Inside the T-slot of an aluminium conveyor frame, this part takes the pull of the two M6 screws that clamp a head plate. The screws sit 75 and 119 mm from the spindle axis; the shortest are 12 mm long over their countersunk heads. They pass through 4.5 mm of head plate and 2.5 mm of slot lip, and each pulls with 5.8 kN. When they are loosened, the part must slide along with the plate.

The slot's mouth is 8 mm wide, and the chamber behind the lips is 14 mm wide and 6.5 mm deep. With the tail pushed in, the slot is occupied from 162 mm onward. With the tail drawn out, the nose of the take-up pinion's bush stands in the slot up to 68.25 mm.

The same stock should also serve the stands' legs. Their slots are 14 mm wide for the first 2.5 mm behind the lips, then narrow to 6.8 mm at 6.5 mm. Dry indoor use. Quantity: 8,000 a year.

One drawn steel section for frame and legs saves a second stock, so the narrower slot shapes it. The bar is 13.4 mm wide for its first 2 mm, then tapers to 6.6 mm at its full 5 mm. A plain rectangle of that size would jam in the legs' slots.

The shortest screws have exactly 5 mm left after plate and lip, and the bar's thickness uses all of it as thread. Free-cutting steel taps easily and holds the 5.8 kN better than the frame's aluminium would.

The bar is 90 mm long, from 69 to 159 mm, so it starts 0.75 mm clear of the bush and ends 3 mm before its other neighbour in the slot. Bearing on about 2.2 mm of each lip, it spreads the two screws' pull to 11,600 / (2 x 2.2 x 90) = 29 MPa on average. Sawing and tapping are all the work it needs before zinc plating. A spare M6 hole lies at 152 mm.

The part in OpenSCAD (millimetres):

```openscad
// Slide bar.

$fn = 96;
eps = 0.01;

// drawn section of all bars in the slots
bar_w = 13.4;
bar_t = 5;
bar_edge = 2;
bar_back = 6.6;

plate_screws = [75, 119];
slide_bar_from = 69;
slide_bar_to = 159;
spare_hole = 152;

places = concat(plate_screws, [spare_hole]);
d = 6;

module bar_section() {
    polygon([
        [bar_w / 2, 0],
        [-bar_w / 2, 0],
        [-bar_w / 2, -bar_edge],
        [-bar_back / 2, -bar_t],
        [bar_back / 2, -bar_t],
        [bar_w / 2, -bar_edge]
    ]);
}

difference() {
    translate([slide_bar_from, 0, 0])
        rotate([90, 0, 90])
            linear_extrude(slide_bar_to - slide_bar_from)
                bar_section();

    for (x = places)
        translate([x, 0, -bar_t - eps])
            cylinder(d = d, h = bar_t + 2 * eps);
}
```
